In the elbow of a welding robot, a reducer turns the forearm about its own length. This part bridges the two and lets a cable tube through. Distances run from the reducer's output face toward the forearm.

- Reducer output: recess 85 mm across, 2 mm deep; eight M6 threads on a 68 mm circle; a 5 mm dowel hole at radius 34.
- Forearm: recess 85 mm across, from 49 to 52 mm, with eight M6 clearance holes on the same circle and a 5 mm dowel hole opposite the reducer's.
- Ball bearing 85 × 110 × 13, from 24 to 37 mm, fitted from the reducer's end.
- Lip seal for an 85 mm shaft, from 42 to 48 mm.
- Tube through the centre, up to 53.8 mm across, which turns with the part.
- Torque 210 N m at peak; bending about 80 N m.
- Needed: 1,200 a year.

A bearing and a seal both sit on this part, so I turn it from C45 steel in one piece; the two ends, the bearing seat and the seal's track then share one axis.

It is a sleeve 52 mm long, 85 mm outside and 54 mm inside, which clears the tube's widest place by 0.1 mm all round. Eight 6.6 mm holes run right through. Long M6 screws from the forearm pass them into the reducer and clamp all three parts together. With class 8.8 screws, friction holds about 8 × 9.9 kN × 0.15 × 34 mm = 400 N m, nearly twice the peak.

The bearing seat is 0.01 mm over size for a light press. Either side of it the diameter drops to 84.96 mm, so the bearing slides freely until it reaches its seat, and both ends slip into their recesses. A reamed 5 mm hole in each end takes the dowels that set the forearm's angle.

The model, in CadQuery:

```python
"""Output hub, turned about X. The reducer's output face, which is the floor of its recess, lies at X = 212, and the forearm lies toward +X."""

import cadquery as cq

CLEAR = {3: 3.4, 4: 4.5, 5: 5.5, 6: 6.6, 8: 9, 10: 11, 14: 15}
PLAY = 0.04
LIGHT_PRESS = 0.01

ROOT_X = 261
HUB_4_X, BORE_4 = 212, 54
HUB_4_END = ROOT_X + 3

# Half section: (level, radius)
HUB_4 = [
    (HUB_4_X, BORE_4 / 2),
    (HUB_4_X, (85 - PLAY) / 2),
    (234, (85 - PLAY) / 2),
    (235, (85 + LIGHT_PRESS) / 2),
    (249, (85 + LIGHT_PRESS) / 2),
    (250, (85 - PLAY) / 2),
    (HUB_4_END, (85 - PLAY) / 2),
    (HUB_4_END, BORE_4 / 2),
]

hub = cq.Workplane("XY").polyline(HUB_4).close().revolve(360, (0, 0, 0), (1, 0, 0))
hub = hub.faces("<X").edges().chamfer(0.5)
hub = hub.faces(">X").edges(cq.selectors.RadiusNthSelector(1)).chamfer(1)
hub = hub.faces(">X").edges(cq.selectors.RadiusNthSelector(0)).chamfer(0.5)

# Bolt circle and reamed dowel hole from the forearm's side
hub = (
    hub.copyWorkplane(cq.Workplane("YZ", origin=(HUB_4_END, 0, 0)))
    .polarArray(68 / 2, 22.5, 360, 8)
    .hole(CLEAR[6])
    .pushPoints([(0, -34)])
    .hole(5, 7)
    .pushPoints([(0, -34)])
    .hole(5 - 0.2, 7 + 1)
)

# Dowel hole from the reducer's side, reamed to the floor
hub = (
    hub.copyWorkplane(cq.Workplane("YZ", origin=(HUB_4_X, 0, 0)))
    .pushPoints([(0, 34)])
    .circle(5 / 2)
    .cutBlind(8)
)

result = hub
```
